On the palm side of a measuring glove, four finger pivots end in open holes. Each needs a cover that keeps objects off the shaft, stands up to sweat and looks tidy, as it is in plain view.

Datum: the plate's outer face; depths run inward.

- The hole is 5.1 mm across.
- At 0.7 mm depth lies the flange of a bronze bush, 5.0 mm outside, pressed in.
- The pivot's shaft, 2 mm thick, turns in that bush and ends 0.8 mm deep. It must never be touched or braked.
- The face should end flush, so that nothing catches on gripped objects.
- There is no load but the touch of objects in the hand.
- Service must be able to take it out with the plate undamaged.
- 1,200 a year.

A disc 5.0 mm across and 0.7 mm thick fills the hole flush. It is held by a retaining compound that lets go when warmed, so neither thread nor spring ring has to fit into 0.7 mm.

Its underside is hollowed by 0.1 mm inside a rim 0.4 mm wide. The rim stands on the bush's flange and sets the depth. The middle stays 0.2 mm clear of the shaft's end, so the cap can't brake the pivot.

Aluminium 6061 turns cleanly from bar and takes an anodised finish that stands up to sweat. The cap is faced, hollowed and notched while still on the bar, then parted off; a disc this thin would be hard to hold again.

The edge of the outer face has a 0.1 mm chamfer. One notch, 1 mm wide and 0.9 mm deep with a round end, goes through the cap's whole thickness.

The model, in build123d:

```python
"""Notched cap."""

from build123d import *

BEARING_D = 5.0
SLEEVE_MOUTH = 4.2
CAP_T, NOTCH_W, NOTCH_L = 0.7, 1.0, 0.9
X, Y, Z = Vector(1, 0, 0), Vector(0, 1, 0), Vector(0, 0, 1)
AXES = {"x": (Plane.YZ, X), "y": (Plane.XZ, Y), "z": (Plane.XY, Z)}
CUT = Mode.SUBTRACT


def outline(corners, grow=0):
    """A polygon; a corner's third number is its radius."""
    with BuildSketch() as s:
        Polygon(*[c[:2] for c in corners], align=None)
        for c in corners:
            if len(c) > 2 and c[2]:
                fillet(s.vertices().sort_by_distance((c[0], c[1], 0))[0], c[2])
        if grow:
            offset(amount=grow)
    return s.sketch


def tongue(d, length):
    """A round end about the origin, with a straight tail along u."""
    with BuildSketch() as s:
        Circle(d / 2)
        Rectangle(length, d, align=(Align.MIN, Align.CENTER))
    return s.sketch


def turned(sketch, angle, at=(0, 0)):
    return Pos(*at) * Rot(0, 0, angle) * sketch


def span(axis, sketch, a, b, mode=Mode.ADD):
    """Extrudes a sketch from a to b along an axis; the sketch's u and v are the other two axes, in order."""
    plane, way = AXES[axis]
    return extrude(Pos(way * a) * (plane * sketch), amount=b - a, dir=way, mode=mode)


def spun(profile):
    """Revolves a half section (radius, z) about z."""
    return revolve(Plane.XZ * outline(profile), Axis.Z)


CAP_PROFILE = [(0, 0), (BEARING_D / 2 - 0.1, 0), (BEARING_D / 2, -0.1), (BEARING_D / 2, -CAP_T), (SLEEVE_MOUTH / 2, -CAP_T), (SLEEVE_MOUTH / 2, 0.1 - CAP_T), (0, 0.1 - CAP_T)]

with BuildPart() as p:
    spun(CAP_PROFILE)
    span("z", turned(tongue(NOTCH_W, 2), 0, (BEARING_D / 2 - NOTCH_L + NOTCH_W / 2, 0)), -1, 1, CUT)

result = p.part
```
